Carries the filter cloth of a desk vacuum; the owner pulls it off by hand to clean it. Heights are from the desk, radii from the fan axis.

- Above: a round fan cover, radius 28.35, from 20.4 to 21.6. Screw heads at radius 25.6, 3.8 across, hang to 18.74; ribs inside radius 21.3 hang to 19.0. On top of it, over the screws, stand posts 4.2 across, which reach out to radius 27.7.
- Below: the cloth, 0.5 thick with its top at 17.2, outer radius 24.2, bore radius 8, flats at x ±20.7. Round it, a foam ring of radius 26.2 to 29.6, pressed up with 12 N by the dirt bin.
- On the way in it passes ledges at radius 29.95.
- The bin's inlet tube, at the centre, reaches 12.2; its other floor fittings reach 8.9. All turn beneath it.

Crumbs shoot up from a 16 mm inlet at the centre and must not hit the cloth head-on. Flow is 1.4 l/s. Make 50,000 a year.

The ledges limit the outside to radius 29.7. Inside that, a rim fits round the cover, and a separate ring of radius 22.3 to 23.35 seals on its underside. The screw heads lie in the open channel between, so the frame fits at any angle.

Three spring arms, 12 mm long, are cut free from the rim. Their catches bite 0.5 mm over the cover's edge, to radius 27.85, just outside the posts, and are ramped both ways, so they also let go. The slots that free the arms let steel form the catches' undersides; the foam ring then closes them. ABS takes this small bend, and the mould opens straight.

A solid disc of radius 9.5 carries the cloth's inner edge. Its bare middle, of radius 7.85, turns the crumbs outward, but it is 0.15 short of the inlet's 8, and crumbs that stray past it hit the cloth head-on. So the part as drawn misses that need: the cloth's bore must grow to radius 10, the bare middle to 9.85 and the disc to 11.5. Six spokes back the cloth and leave 1,080 mm² open, so air passes at 1.3 m/s; with the wider disc it is 960 mm² and 1.45 m/s. Two opposite tabs, 14 mm wide, give an even pull. They end at 9.7, 0.8 above the bin's other fittings, and stand well outside its inlet tube.

The model, in CadQuery:

```python
"""Filter frame. Snaps over the fan cover's edge at any angle: its sealing ring bears inside the cover's screws, whose heads lie in an open channel.
Its catches are ramped both ways, so two opposite tabs pull it off squarely for cleaning."""

from math import radians, tan
import cadquery as cq

BODY_R = 40
WALL = 1.2  # inner walls and ribs
DRAFT = 0.7
FRONT = 270  # bearing of the face, from +x
HOOK_ANGLES = (FRONT, FRONT + 120, FRONT + 240)
DECK_Z = 30.3
PLAY = 0.15
MOTOR_BOSS_H = 1.6
FAN_H = 5.5
FAN_GAP = 0.8
FAN_TOP_Z = DECK_Z - MOTOR_BOSS_H - FAN_GAP
FAN_Z = FAN_TOP_Z - FAN_H
COVER_R = 28.35
SPOKES = 6
COVER_TOP_Z = FAN_Z - FAN_GAP
COVER_Z = COVER_TOP_Z - WALL
PLENUM_H = 3.2  # from cloth to cover: 230 mm2 round the fan's eye, more than the inlet's 200
FRAME_R, FRAME_IN_R, SEAL_R, FRAME_Z = 29.7, 22.3, 23.35, COVER_Z - PLENUM_H
BEAD, CATCH_W, ARM_L, ARM_GAP = 0.5, 4, 12, 1.2  # each arm springs aside under 1.6 N, and 3 to 5 N pulls the filter off
BAFFLE_R, SPOKE_W, GRIP_X, GRIP = 9.5, 1.5, 21.6, (14, 7.5)
CLOTH_IN_R = 8
CLOTH_FLAT_X = 20.7
CLOTH_T = 0.5
WELD_W = 1.5
FRAME_TOP_Z = COVER_TOP_Z + 1.7
GASKET_R = 29.6


def lean(height, angle=DRAFT):
    return height * tan(radians(angle))


def ring(*corners):
    """A ring about the z axis, its section given by corners (radius, z)."""
    return cq.Workplane("XZ").polyline(corners).close().revolve(360, (0, 0, 0), (0, 1, 0))


def arc_block(radial, side):
    """The part of a ring of section `radial` that lies at +x within the outline `side` (y, z)."""
    return ring(*radial).intersect(cq.Workplane("YZ").polyline(side).close().extrude(BODY_R))


def catch_slot():
    """Frees a length of the filter's rim as a spring arm, and lets the steel through that forms its catch; the gasket closes it."""
    rim_r, half, top = COVER_R + PLAY, ARM_L / 2, COVER_TOP_Z + BEAD + 0.1
    behind = arc_block([(rim_r - 1.1, FRAME_Z), (rim_r + 0.15, FRAME_Z), (rim_r + 0.09, top), (rim_r - 0.9, top)],
                       [(-half - 0.1, FRAME_Z), (half + ARM_GAP / 2, FRAME_Z), (half + ARM_GAP / 2, top), (-half, top)])
    free_end = arc_block([(rim_r - 1.1, FRAME_Z), (FRAME_R + 1, FRAME_Z), (FRAME_R + 1, FRAME_TOP_Z), (rim_r - 0.85, FRAME_TOP_Z)],
                         [(half - 0.1, FRAME_Z), (half + ARM_GAP + 0.1, FRAME_Z), (half + ARM_GAP, FRAME_TOP_Z), (half, FRAME_TOP_Z)])
    return behind.union(free_end)


plate_z, rim_r, bead_r, half = FRAME_Z + WALL, COVER_R + PLAY, COVER_R - BEAD, ARM_L / 2
catch = arc_block([(rim_r + 0.3, COVER_TOP_Z - PLAY - 0.3), (rim_r + 0.3, FRAME_TOP_Z), (rim_r, FRAME_TOP_Z), (bead_r, COVER_TOP_Z + BEAD + 0.2), (bead_r, COVER_TOP_Z + BEAD)],
                  [(half - 0.2 - CATCH_W, COVER_Z), (half - 0.2, COVER_Z), (half - 0.2, FRAME_TOP_Z), (half - 0.2 - CATCH_W, FRAME_TOP_Z)])
slot = catch_slot()

frame = ring(
    (FRAME_IN_R, FRAME_Z), (GASKET_R, FRAME_Z), (FRAME_R, FRAME_TOP_Z), (rim_r + 0.1, FRAME_TOP_Z), (rim_r, COVER_Z), (rim_r - 0.03, plate_z),
    (SEAL_R + 0.03, plate_z), (SEAL_R, COVER_Z), (FRAME_IN_R + 0.05, COVER_Z))
for angle in HOOK_ANGLES:
    frame = frame.cut(slot.rotate((0, 0, 0), (0, 0, 1), angle))
for angle in HOOK_ANGLES:
    frame = frame.union(catch.rotate((0, 0, 0), (0, 0, 1), angle))

spoke_l = FRAME_IN_R + 0.5
grille = (
    cq.Sketch()
    .circle(FRAME_IN_R + 0.5)
    .rect(2 * (CLOTH_FLAT_X - WELD_W), 2 * FRAME_R, mode="s")  # leaves a land at each tab
    .circle(BAFFLE_R)  # throws the crumbs outward
    .parray(spoke_l / 2, 0, 360, SPOKES)  # back the cloth against the suction
    .rect(spoke_l, SPOKE_W)
    .reset()
    .clean()
)
base = cq.Workplane("XY", origin=(0, 0, FRAME_Z))
frame = frame.union(base.placeSketch(grille).extrude(WALL))

# centres the cloth
frame = frame.union(base.circle(CLOTH_IN_R - PLAY + lean(CLOTH_T)).extrude(-CLOTH_T, taper=DRAFT))

# drafted grips, of their nominal size at the tip
grow = 2 * lean(GRIP[1])
for x in (-GRIP_X, GRIP_X):
    frame = frame.union(base.center(x, 0).rect(WALL + grow, GRIP[0] + grow).extrude(-GRIP[1], taper=DRAFT))

result = frame
```
